Please design the bare circuit board of a plug-in control card. It runs in rack guides: 160 x 100 mm, 1.6 mm thick, long edges free of parts for 2.5 mm.

Measure x from the plug end and y from one guide edge. The plug has 31 round 1 mm tails at 2.5 mm pitch from y = 12.5, alternately at x = 7 and 9.5. Two 2.5 mm rivets hold it at x = 3.8, y = 7.5 and 92.5. Plugging and pulling put 90 N on it, 3.2 mm above the board.

You place the rest, all on one face:
- 15 dual in-line chips (ten with 14 legs, four with 16, one with 8), legs at 2.54 x 7.62 mm
- 41 resistors, bodies 2.2 x 6 mm
- 26 other two-lead parts, two transistors
- a trimmer with three 1 x 0.4 mm legs

Leads are 0.5 mm; a suppressor and two film capacitors have 0.8 mm. Technicians will resolder parts. Room air; 100 boards a year.

Resoldering calls for plated holes, which grip the copper through the full thickness, so the board is FR4 with copper on both faces: drilled, plated, etched and routed.

Each hole is about 0.3 mm over its lead. Four drills do it all: 346 holes of 0.8 mm, six of 1.1, 34 of 1.3 for the plug and trimmer, and two of 2.8 for the rivets. The trimmer's legs measure 1.08 mm across the corners, so they share the plug's drill.

Nine chips stand in one row at 15 mm pitch, which leaves 6.6 mm between the holes of neighbours for tracks. Most resistors lie side by side in two rows at 2.54 mm pitch, 0.34 mm apart.

The plug's force bends the board most at x = 7, where 16 holes leave 79 mm of width: 90 x 4.0 / (79 x 1.6² / 6) = 11 MPa. In front of each rivet hole 2.4 mm remains, sheared at 45 / (2 x 2.4 x 1.6) = 6 MPa. FR4 carries both easily.

The part in CadQuery (millimetres):

```python
"""Board."""

import cadquery as cq

CARD_L, CARD_W, CARD_T = 160, 100, 1.6
LEAD_HOLE = 0.8
PIN_HOLE = 1.3
STOUT_HOLE = 1.1
POLES = 31
POLE_PITCH = 2.5
LOWER_PIN, UPPER_PIN = (1.5, 7, 1.2), (5, 9.5, 2.5)  # height of the axis, x of the tail, bend radius
RIVET_X, RIVET_SPAN = 3.8, 85
RIVET_HOLE = 2.8  # the plug's fixing holes
DIP_PITCH = 2.54
DIP_ROWS = 7.62
BEAD_PITCH = 2.5
BLUE_DISC, ORANGE_DISC = (9, 2.5, 10.5, 5), (3.8, 2, 4.4, 2.5)  # diameter, thickness, height, pitch
AMBER_BLOCK, YELLOW_BLOCK = (18, 4.5, 8.8, 15), (5, 2.5, 4.3, 2.5)  # length, width, height, pitch
STACK_PITCH = 10
RESISTOR_PITCH = 10.16
DIODE, FUSE = (1.9, 4, 7.62), (2.4, 7, 10.16)  # diameter, length, pitch
SUPPRESSOR = (2.6, 4.6, 10.16)  # JEDEC DO-41
TRIMMER_SPAN = 10
PLUG_HOLES = [((LOWER_PIN, UPPER_PIN)[i % 2][1], (i - POLES // 2) * POLE_PITCH) for i in range(POLES)]
RIVET_HOLES = [(RIVET_X, side * RIVET_SPAN / 2) for side in (-1, 1)]
TO92_HOLES = [(-1.27, -0.7), (0, 1.27), (1.27, -0.7)]  # the transistors' middle leg is cranked out of line
TRIMMER_HOLES = [(TRIMMER_SPAN / 2, -2.5), (-TRIMMER_SPAN / 2, 0), (TRIMMER_SPAN / 2, 2.5)]


def pair(pitch):
    return [(-pitch / 2, 0), (pitch / 2, 0)]


def dip_holes(pins):
    along = [(i - (pins / 2 - 1) / 2) * DIP_PITCH for i in range(pins // 2)]
    return [(x, -DIP_ROWS / 2) for x in along] + [(x, DIP_ROWS / 2) for x in reversed(along)]


ROW_X, ROW_PITCH, ROW_PIN_1, SET_BACK = 23.5, 15, 30.5, 2.5  # the nine chips of the near row
BEAD_Y, REAR_CHIP_Y, CROSS_CHIP_X = 8, 84.5, 135
FRONT_LEADS, BACK_LEADS = 64, 84  # near holes of the two rows of axial parts
GRID, GRID_X = 2.54, 69.6  # the rows' pitch, and the first place right of the trimmer


def slots(*numbers, start=GRID_X):
    return [start + n * GRID for n in numbers]


FRONT_ROW = [*slots(0, 1, 2, start=15), *slots(0, 1, 2, 3, 5, start=24.4), *slots(0, 1, 2, 3, 5, 6, 8, 9, 11, 12, 14)]
BACK_ROW = [14.5, *slots(0, 1, 2, 3, 4, start=37), *slots(-1, 0, 1, 2, 6, 7, 8, 11, 16, 22)]


def in_row(numbers, pins, back=0):
    return {f"U{n}": (ROW_X + (n - 1) * ROW_PITCH, ROW_PIN_1 + back + dip_holes(pins)[0][0], -90) for n in numbers}


def lengthwise(x, near_hole, pitch):
    return x, near_hole + pitch / 2, 90


RESISTORS = {f"R{n}": place for n, place in enumerate([
    *[lengthwise(x, FRONT_LEADS, RESISTOR_PITCH) for x in FRONT_ROW],
    *[lengthwise(x, BACK_LEADS, RESISTOR_PITCH) for x in BACK_ROW],
    (46.5, 71.5, 90), (47, 63, 0), (120, 67, 0), (149, 80, 90),
    *[lengthwise(x, BACK_LEADS, RESISTOR_PITCH) for x in (19.5, 34.4)]], 1)}  # by the amber blocks
CHIPS = {
    "Inverter chip": (14, in_row((1,), 14) | {"U11": (CROSS_CHIP_X, 57.5, 0)}),
    "XNOR chip": (14, in_row((2,), 14)),
    "Down counter chip": (16, in_row((3,), 16)),
    "AND chip": (14, in_row((4,), 14, SET_BACK)),
    "AND-OR chip": (14, in_row((5,), 14, SET_BACK) | in_row((8, 9), 14)),
    "Step counter chip": (16, in_row((6,), 16)),
    "NOR chip": (14, in_row((7,), 14)),
    "Dual AND-OR chip": (14, {"U10": (CROSS_CHIP_X, 42.5, 0)}),
    "Buffer chip": (16, {"U12": (59, REAR_CHIP_Y, -90)}),
    "Timer chip": (8, {"U13": (103.5, 82, -90)}),
    "Flip-flop chip": (14, {"U14": (118.5, REAR_CHIP_Y, -90)}),
    "Divider chip": (16, {"U15": (136, REAR_CHIP_Y, -90)}),
}
PARTS = {
    **{name: (dip_holes(pins), LEAD_HOLE, places) for name, (pins, places) in CHIPS.items()},
    "Signal diode": (pair(DIODE[2]), LEAD_HOLE, {
        f"D{n}": lengthwise(x, y, DIODE[2]) for n, (x, y) in enumerate([
            (17, BACK_LEADS), (42, 66.5), *[(x, FRONT_LEADS) for x in slots(4, 7, 10)],
            (142.5, 77), (145, 77)], 1)}),
    "Red diode": (pair(DIODE[2]), LEAD_HOLE, {f"D{8 + i}": (42.5, 35 + i * GRID, 0) for i in range(3)}),
    "Suppressor": (pair(SUPPRESSOR[2]), STOUT_HOLE, {"D11": (21.5, 34.5, 180)}),  # behind U1
    "Fuse": (pair(FUSE[2]), LEAD_HOLE, {"F1": (17.3, CARD_W / 2, 0)}),
    "Green bead": (pair(BEAD_PITCH), LEAD_HOLE, {
        "C1": (25.8, BEAD_Y, 0), "C2": (83, BEAD_Y, 0), "C3": (143.2, BEAD_Y, 180),
        "C4": (79, 86, -90), "C5": (148, 90.5, -90)}),
    "Blue bead": (pair(BEAD_PITCH), LEAD_HOLE, {"C6": (108.7, 66, -90)}),
    "Blue disc": (pair(BLUE_DISC[3]), LEAD_HOLE, {"C7": (51.5, 73, 90), "C8": (51, 85, -90)}),
    "Orange disc": (pair(ORANGE_DISC[3]), LEAD_HOLE, {"C9": (30.2, 33, 90)}),
    "Yellow block": (pair(YELLOW_BLOCK[3]), LEAD_HOLE, {"C10": (59.5, 30.5, 90)}),
    "Amber block": (pair(AMBER_BLOCK[3]), STOUT_HOLE, {"C11": (24, 84.5, 90), "C12": (30.5, 84.5, 90)}),
    "Narrow stack": (pair(STACK_PITCH), LEAD_HOLE, {"C13": (94.3, 81.5, 90)}),
    "Wide stack": (pair(STACK_PITCH), LEAD_HOLE, {"C14": (127.5, 76.5, 90)}),
    "Transistor": (TO92_HOLES, LEAD_HOLE, {"Q1": (80, 79, -90), "Q2": (89, 79, 90)}),
    "Trimmer": (TRIMMER_HOLES, PIN_HOLE, {"RV1": (60, 64, 0)}),
    "Connector": (PLUG_HOLES, PIN_HOLE, {"J1": (0, CARD_W / 2, 0)}),
}


def spot(x, y, angle):
    return cq.Location((x, y, 0), (0, 0, angle))


board = cq.Workplane("XY").rect(CARD_L, CARD_W, centered=False)
for holes, size, places in [*PARTS.values(), (pair(RESISTOR_PITCH), LEAD_HOLE, RESISTORS)]:
    points = [(spot(*place) * cq.Location((x, y, 0))).toTuple()[0] for place in places.values() for x, y in holes]
    board = board.pushPoints(points).circle(size / 2)
board = board.pushPoints([(x, CARD_W / 2 + y) for x, y in RIVET_HOLES]).circle(RIVET_HOLE / 2)
board = board.extrude(CARD_T)

result = board
```
